Twelve coils of a servo motor sit on teeth built up from this sheet, in a stack 38 mm long. Each tooth carries 0.34 mWb, alternating at up to 417 Hz. All radii are from the motor's axis: the rotor turns inside at 23.7 mm; ready-wound bobbins, with an opening 6.3 mm wide, slide on from outside and rest at 25 mm; a separate yoke ring then slides on along the axis. The yoke has flats at 33.2 mm, each with a dovetail slot 4.0 mm wide at its mouth and 4.8 mm at its end, at 34.74 mm. The motor needs about 108 sheets, 5.4 million a year.

At 417 Hz thin sheet keeps the iron loss down, so this is 0.35 mm M270-35A, coated with bonding varnish and blanked in a die that cuts the bore first. A tooth 6.2 mm wide carries 0.34 mWb over 37.8 mm of steel at 1.45 T, short of hard saturation.

Twelve loose teeth would each need placing. Webs 0.5 mm thick at the bore join them into one star. They saturate and so leak only a limited flux, which is the price of handling one piece. The 48.2 mm bore leaves 0.4 mm to the rotor.

Nothing on a tooth is wider than its 6.2 mm shank outside the bobbin's seat, so a wound bobbin goes straight on. The tail is a dovetail, 3.8 mm at the neck and 4.6 mm at the end, with 0.1 mm of play on each flank for the yoke to slide. The butt gap is only 0.04 mm, because the flux crosses there.

The part in build123d (millimetres):

```python
"""Tooth lamination."""

import math
from build123d import *

STATOR_SHEET = 0.35
TEETH = 12
STATOR_BORE = 48.2
TOOTH_W = 6.2
SHOE_BACK = 25
YOKE_FLAT = 33.2
BRIDGE, BRIDGE_W = 0.5, 3.6  # webs that saturate join the twelve teeth into one star
DOVETAIL_NECK = 3.8
DOVETAIL_W = 4.6
DOVETAIL_END = 34.7
BUTT_PLAY = 0.04
SHEET_R = 0.25


def tan(degrees):
    return math.tan(math.radians(degrees))


def turned(point, degrees):
    c, s = math.cos(math.radians(degrees)), math.sin(math.radians(degrees))
    return (point[0] * c - point[1] * s, point[0] * s + point[1] * c, *point[2:])


def rounded(before, corner, after):
    """Start, middle, end and centre of the arc that rounds a corner (x, y, radius)."""
    at = Vector(*corner[:2])
    u, v = ((Vector(*p[:2]) - at).normalized() for p in (before, after))
    half, middle = math.radians(u.get_angle(v)) / 2, (u + v).normalized()
    leg, centre = corner[2] / math.tan(half), at + middle * (corner[2] / math.sin(half))
    return at + u * leg, centre - middle * corner[2], at + v * leg, centre


def figure(corners, plane=Plane.XY):
    """A polygon; a third number rounds that corner."""
    turns = [rounded(corners[k - 1], c, corners[(k + 1) % len(corners)])[:3] if len(c) > 2 else (Vector(*c),) for k, c in enumerate(corners)]
    edges = []
    for before, turn in zip(turns[-1:] + turns, turns):
        edges.append(Edge.make_line(before[-1], turn[0]))
        if len(turn) > 1:
            edges.append(Edge.make_three_point_arc(*turn))
    face = Face(Wire(edges))
    return plane * (face if face.normal_at().Z > 0 else -face)


def dovetail(butt=0.0, flank=0.0):
    """One flank of a tooth's end, from the yoke's flat outwards."""
    return [(YOKE_FLAT - BUTT_PLAY + butt, DOVETAIL_NECK / 2 + flank, SHEET_R), (DOVETAIL_END + butt, DOVETAIL_W / 2 + flank, SHEET_R)]


def all_round(half, count):
    """An outline from the upper half of one of its sectors, given from the outside of the sector to its middle."""
    sector = [(c[0], -c[1], *c[2:]) for c in half] + half[::-1]
    return [turned(c, 360 * k / count) for k in range(count) for c in sector]


def star_outline():
    pitch = 180 / TEETH
    bridge = turned((STATOR_BORE / 2 + BRIDGE, -BRIDGE_W / 2), pitch)
    shoe = (SHOE_BACK, bridge[1] + (SHOE_BACK - bridge[0]) * tan(pitch))
    flank = [(SHOE_BACK, TOOTH_W / 2, 0.1), (YOKE_FLAT - BUTT_PLAY, TOOTH_W / 2, SHEET_R)]
    return all_round([(*bridge, SHEET_R), (*shoe, SHEET_R), *flank, *dovetail()], TEETH)


with BuildPart() as lamination:
    with BuildSketch():
        add(figure(star_outline()))
        Circle(STATOR_BORE / 2, mode=Mode.SUBTRACT)
    extrude(amount=STATOR_SHEET)

result = lamination.part
```
